- Outer cover of a field robot's wheel pod: sheds rain and mud, and is the face people see. No screws may show.
- Datum: centre of the pod lid's outer face; x along the pod, y up, z outward.
- Pod: a lid about 466 x 194, an oval with its ends cut back. The pod's top is to be covered back to z = -113.
- Tyres: 330 across, outer sides at z = -10.5, axles at (±375, -130), rising to (±384, -107).
- Posts: 50 across, axes at z = -63 through (±197, 68), leaning 17 degrees outward as they rise. The cover must come off outward with the posts in place.
- Three cable plugs rise from the pod's top at x = -50, 0, 50, z = -99, up to 21 across.
- Fixing: four grommets in the lid, at (±137, 65) and (±110, -60), take snap studs that are bonded inside the cover's face.
- Sun, rain and knocks from clods.
- 100 a year.

A shell half a metre long, at 100 a year, doesn't repay an injection mould. It is vacuum-formed from ASA, which stands up to sunlight, over a one-sided tool. Drawn this deep, the sheet stretches to about 2.3 times its area, so it must start about 7 mm thick to average the 3 mm drawn; a 3 mm sheet would thin to about 1.3 mm. Walls drafted 3 degrees and an 8 mm edge radius let it release.

The sheet is formed as a full oval pan, 510 x 210 at the face and 118 deep, then routed to shape. Above y = 37 the full depth stays as a hood over the pod's top. Its lower corners clear a raised tyre by about 28 mm. Below that, a deep skirt would run into the tyres, so only a 12 mm rim remains, ending 1.5 mm outside their sides.

Two slots 53 mm wide run from the posts to the hood's back edge, so the cover slides off outward. A notch 150 wide and 32 deep clears the plugs. The face has no holes.

CAD program (OpenSCAD, mm):

```openscad
// White cover. Wraps over the pod's top and plugs into the lid's grommets; its two slots let it slide off past the posts. z = 0 is its own outer face, 3 mm outside the lid's.

$fn = 240;

TUBE_Y = 280;
TUBE_Z = 635;
POST_LEAN = 17;
POD_Z = 295;
COVER_L = 510;
COVER_H = 210;
COVER_FACE = 66;
COVER_DEPTH = 118;
COVER_T = 3;
COVER_DRAFT = 3;
COVER_EDGE = 8;
COVER_RIM = 12;
COVER_HEM = 37;
COVER_CORNER = 12;
COVER_COVE = 10;
COVER_NOTCH_R = 4;
COVER_NOTCH_L = 150;
COVER_NOTCH_DEPTH = 32;
COVER_POST_HOLE = 53;
SOCKET_TOP = 284;
eps = 1;

// Where a point lies in the pod that is so far down the rear post and so far outward of its axis.
function on_post(down, across = 0) = [
    TUBE_Y - down * sin(POST_LEAN) + across * cos(POST_LEAN),
    TUBE_Z - POD_Z - down * cos(POST_LEAN) - across * sin(POST_LEAN)
];

// The white cover's outer body, or with an inset its inside; its face is at z = -inset.
module cover_form(inset, depth) {
    radius = COVER_H / 2 - inset / cos(COVER_DRAFT) + inset * tan(COVER_DRAFT);
    r = COVER_EDGE - inset;
    arc_x = radius + r * tan(COVER_DRAFT) - r / cos(COVER_DRAFT);
    steps = 24;
    profile = concat(
        [[0, -depth], [0, -inset]],
        [for (i = [0 : steps])
            let (a = 90 - i * (90 - COVER_DRAFT) / steps)
            [arc_x + r * cos(a), -inset - r + r * sin(a)]],
        [[radius + (depth - inset) * tan(COVER_DRAFT), -depth]]
    );
    hull()
        for (end = [-1, 1])
            translate([end * (COVER_L - COVER_H) / 2, 0, 0])
                rotate_extrude()
                    polygon(profile);
}

// Clears everything below the rim, except the hem at the rear.
module trim() {
    low = -COVER_H;
    edge = -COVER_DEPTH;
    below = edge - 4 * COVER_CORNER;
    rotate([90, 0, 90])
        linear_extrude(2 * COVER_L, center = true)
            offset(r = COVER_COVE) offset(delta = -COVER_COVE)
                offset(r = -COVER_CORNER) offset(delta = COVER_CORNER)
                    polygon([
                        [low, below], [COVER_H, below], [COVER_H, edge],
                        [COVER_HEM, edge], [COVER_HEM, -COVER_RIM], [low, -COVER_RIM]
                    ]);
}

module notch() {
    translate([0, COVER_H, -COVER_DEPTH])
        rotate([90, 0, 0])
            linear_extrude(COVER_H)
                offset(r = COVER_NOTCH_R) offset(delta = -COVER_NOTCH_R)
                    square([COVER_NOTCH_L, 2 * COVER_NOTCH_DEPTH], center = true);
}

// A slot along a post, from so far above its socket, in the cover's frame.
module post_way(end, above = 70) {
    p = on_post(SOCKET_TOP - above);
    translate([end * p[0], p[1], -COVER_FACE])
        rotate([0, 0, -end * POST_LEAN])
            rotate([90, 0, 0])
                linear_extrude(80) {
                    circle(d = COVER_POST_HOLE);
                    translate([-COVER_POST_HOLE / 2, -COVER_DEPTH / 2])
                        square([COVER_POST_HOLE, COVER_DEPTH / 2]);
                }
}

difference() {
    cover_form(0, COVER_DEPTH + eps);
    cover_form(COVER_T, COVER_DEPTH + 2 * eps);
    trim();
    notch();
    for (end = [-1, 1])
        post_way(end);
}
```
